This is the conducting face of a sprung charging contact, two to a station, 100,000 a year. It fits over a plastic nose 12 mm wide whose height is 13.0 at the front and 13.1 at 7 mm behind it, with its front edges rounded to 1.5; nose and contact are pushed together through an opening 13 wide and 14.6 high. The robot's stud, nickel-plated and 7.5 across, lands centred 1.7 below the nose's middle and up to 3 mm to either side, with 2 N, several times a day, and takes 1.5 A at 19 V. A lead has to be soldered on from behind, through a 3 mm hole in the nose's centre, and mop water may splash near it.

The contact must carry current, spring on to the nose and take thousands of touches. Phosphor bronze does the first two, and nickel plating gives a hard face that matches the stud. A flat strip with two bends comes complete from a progressive die.

It is a U with 13 mm between its legs. The nose grows by 0.1 toward the leg tips, so each leg is spread by about 0.05. The back of the U bends with the legs and takes up most of that. At 0.4 thick, 8 wide and 7 long this gives roughly 0.5 N of grip at each leg; the strip weighs under 1 g, so it is enough to hold it in place while it is bonded.

The width of 8 leaves 2 mm of plastic at each side, and a stud 3 mm off centre still overlaps it by 4.75. Over the legs it measures 13.8, and 13.9 at their tips once the nose has spread them, so it passes the 14.6 opening with 0.35 a side. The bends have an inside radius of 1.5, nearly four times the thickness, so they don't crack, and the stud meets no sharp edge above or below.

The model, in OpenSCAD:

```openscad
// Contact strip. A U that grips the post's nose; its inside lies on y = 0.

$fn = 96;

POST_H = 13;
STRIP_W = 8;
STRIP_T = 0.4;
STRIP_LEG = 7;
STRIP_BEND = 1.5;

half = POST_H / 2;

module rect(x0, x1, y0, y1, radius) {
    translate([x0 + radius, y0 + radius])
        offset(r = radius)
            square([x1 - x0 - 2 * radius, y1 - y0 - 2 * radius]);
}

// The U in (y, z), open towards +y.
module profile() {
    difference() {
        intersection() {
            rect(-STRIP_T, 2 * STRIP_LEG, -half - STRIP_T, half + STRIP_T, STRIP_BEND + STRIP_T);
            translate([-STRIP_LEG, -POST_H])
                square([2 * STRIP_LEG, 2 * POST_H]);
        }
        rect(0, 2 * STRIP_LEG, -half, half, STRIP_BEND);
    }
}

rotate([90, 0, 90])
    linear_extrude(height = STRIP_W, center = true)
        profile();
```
